- Four of these carry the side walls of a robot's ABS cover on two metal trays inside, and keep the cover from shifting lengthwise.
- Datum: the tray's top face (height 0), and the robot's middle, measured lengthwise.
- The tray is 2 mm thick. Its inner edge is at 186 mm, and it runs outward from there. Sideways it stops about 2.5 mm short of the cover's wall.
- A screw head stands on the tray at 199 mm: 9.5 across, 2.8 high.
- The wall rises past the tray, leaning 1.5°. The foot is to be bonded to it, and nothing may show outside.
- The cover is lowered on from above, by eye.
- Someone leaning on the cover puts about 300 N on one foot.
- 1,200 a year.

The same plastic as the cover bonds best to it, so this is a flat piece of 10 mm ABS, cut by water jet with no further work. A laser would melt and char so thick an edge, and ABS gives off hydrogen cyanide under it.

It stands on edge against the wall, from 170 to 240 mm, and is 35 mm high. That gives about 70 × 35 = 2,450 mm² of glue, so 300 N is a shear of 0.12 MPa. About 7.5 mm of its thickness reaches over the tray. The underside is cut square and so leans with the wall: it stands on its inner edge, and is 0.2 mm clear at the tray's outer one. Beside the notch that edge is 40 mm long, so 300 N is 7.5 N/mm. At some 40 MPa the ABS flattens there until it bears on a strip 0.2 mm wide, which takes only 0.005 mm of crushing, and then it carries the load. Sitting 10 mm off the glue, the load also pulls at the glue's lower edge, by about 300 × 10 / (70 × 35² / 6) = 0.2 MPa, which is little for a bond of ABS to ABS.

A lip hangs 12 mm below the tray's top, 0.5 mm inside its edge. Feet at opposite ends hook opposite edges, so the cover can't slide either way. The lip's corner slopes off by 4 mm over its last 6 mm and finds the edge as the cover comes down. A notch 14 mm wide and 4 mm high straddles the screw head.

CAD program (build123d, mm):

```python
"""Shell foot. Bonded to the shell's wall; x runs lengthwise from the robot's middle, and y is the height over the tray, whose edge the lip hooks."""

from build123d import *

SHELL_FOOT_Y, SHELL_FOOT_H, SHELL_FOOT_T, SHELL_FOOT_LIP, SHELL_FOOT_NOTCH = (170, 240), 35, 10, 12, (14, 4)  # the shell stands on the trays, over their screws
TRAY_Y = 186
LONG_PILLAR = (277, 199)  # the tray's screw, sideways and lengthwise from the robot's middle

(start, end), (wide, high), edge = SHELL_FOOT_Y, SHELL_FOOT_NOTCH, TRAY_Y - 0.5
with BuildPart() as foot:
    with BuildSketch():
        Polygon((start, -SHELL_FOOT_LIP), (edge - 4, -SHELL_FOOT_LIP), (edge, -SHELL_FOOT_LIP / 2), (edge, 0), (end, 0), (end, SHELL_FOOT_H), (start, SHELL_FOOT_H), align=None)
        with Locations((LONG_PILLAR[1], 0)):  # over the tray's screw
            RectangleRounded(wide, 2 * high, 1.5, mode=Mode.SUBTRACT)
    extrude(amount=SHELL_FOOT_T / 2, both=True)

result = foot.part
```
